Two sensors at the front of a delivery robot's base need one stand that keeps them aligned and comes out downward with both of them attached, through a chassis opening 90 mm wide that starts 37 mm behind the lidar's axis. Taking the point on that axis level with the chassis floor's underside as datum, the lidar (70 mm across, four M3 screws on a 40 mm square) sits 66 mm up; a depth camera 64 mm wide and 22 high has its back 41 mm ahead and its middle 26 mm up, with M3 threads 22 mm to each side and a lead from the middle of its back; and the floor has M3 threads 22 mm ahead and behind, 56 mm to each side. The sensors weigh about 0.2 kg, the place is dry, and 200 stands are needed a year.

Both sensors have to keep their angle to each other, so they share one folded sheet of 2 mm DC01 steel, laser cut and powder coated.

The main shape is a bridge 62 mm long and 86 mm wide, which passes the 90 mm opening with 2 mm to spare on each side. Its feet turn outward to 63 mm from the middle and lie against the floor from below. Four screws therefore release the whole stand downward.

At the front the top folds down into an apron 60 mm wide, whose face is the camera's seat. A notch 18 mm wide, open at the bottom, lets the camera go on with its lead already attached. All holes are 3.4 mm, for M3. For 0.2 kg the 2 mm gauge is chosen for stiffness, not strength.

CAD program (build123d, mm):

```python
"""Lidar stand. Origin under its feet, below the lidar, so 2 mm below the brief's datum; the depth camera is on its apron."""

from build123d import *

CLEAR = {3: 3.4, 4: 4.5, 5: 5.5, 6: 6.6}  # ISO 273 clearance holes
MEDIUM = 2
WINDOW_Z = 138
PAN_Z = 112
LIDAR_X = 205
LIDAR_Z = 178
LIDAR_SCREWS = 40
STAND_REAR = 174
STAND_Y = 43
STAND_FOOT = 63
STAND_SCREWS = (44, 112)
SENSOR_X, SENSOR, SENSOR_SCREWS = 246, (12, 64, 22), 44  # depth camera: it sees the floor from 0.2 m ahead, a table top from 0.8 m
SIDES = (-1, 1)  # right, left


def grid(across, along, x=0, y=0):
    """The four corners of a hole pattern."""
    return [(x + i * across / 2, y + j * along / 2) for i in SIDES for j in SIDES]


SENSOR_BOLTS = [s * SENSOR_SCREWS / 2 for s in SIDES]


def folded(plane, line, gauge):
    """Section of folded sheet: one face follows the line, the metal lies to its left."""
    face = [Vector(p) for p in line]
    ways = [(b - a).normalized() for a, b in zip(face, face[1:])]
    lefts = [Vector(-w.Y, w.X) for w in ways]
    back = [p + (m + n) * (gauge / (1 + m.dot(n))) for p, m, n in zip(face, lefts[:1] + lefts, lefts + lefts[-1:])]
    with BuildSketch(plane) as section:
        Polygon(*face, *back[::-1], align=None)
        for k in range(1, len(face) - 1):
            outer, inner = (face, back) if ways[k - 1].cross(ways[k]).Z > 0 else (back, face)
            fillet(section.vertices().sort_by_distance(outer[k])[0], 2 * gauge)
            fillet(section.vertices().sort_by_distance(inner[k])[0], gauge)
    return section.sketch


def circles(points, diameter, plane=Plane.XY):
    with BuildSketch(plane) as sketch:
        with Locations(*points):
            Circle(diameter / 2)
    return sketch.sketch


def rectangles(points, length, width, radius=0, plane=Plane.XY):
    with BuildSketch(plane) as sketch:
        with Locations(*points):
            RectangleRounded(length, width, radius) if radius else Rectangle(length, width)
    return sketch.sketch


def pierce(sketch, reach=10):
    """Cuts the sketch through the piece, so far to each side of its plane."""
    extrude(sketch, reach, both=True, mode=Mode.SUBTRACT)


low = PAN_Z - MEDIUM
top, eye, inner, rear, front = LIDAR_Z - low, WINDOW_Z - low, STAND_Y - MEDIUM, STAND_REAR - LIDAR_X, SENSOR_X - LIDAR_X
with BuildPart() as stand:
    line = [(-STAND_FOOT, 0), (-inner, 0), (-inner, top - MEDIUM), (inner, top - MEDIUM), (inner, 0), (STAND_FOOT, 0)]
    extrude(folded(Plane.YZ, line, MEDIUM), -rear, both=True)
    extrude(folded(Plane.XZ, [(front, eye - SENSOR[2] / 2 - 2), (front, top), (0, top)], MEDIUM), SENSOR[1] / 2 - MEDIUM, both=True)
    pierce(circles(grid(*STAND_SCREWS), CLEAR[3]))
    pierce(circles(grid(LIDAR_SCREWS, LIDAR_SCREWS), CLEAR[3], Plane.XY.offset(top)))
    pierce(circles([(y, eye) for y in SENSOR_BOLTS], CLEAR[3], Plane.YZ.offset(front)))
    pierce(rectangles([(0, eye - SENSOR[2] / 2)], 18, SENSOR[2] + 12, 3, Plane.YZ.offset(front)))  # open below, for the lead

result = stand.part
```
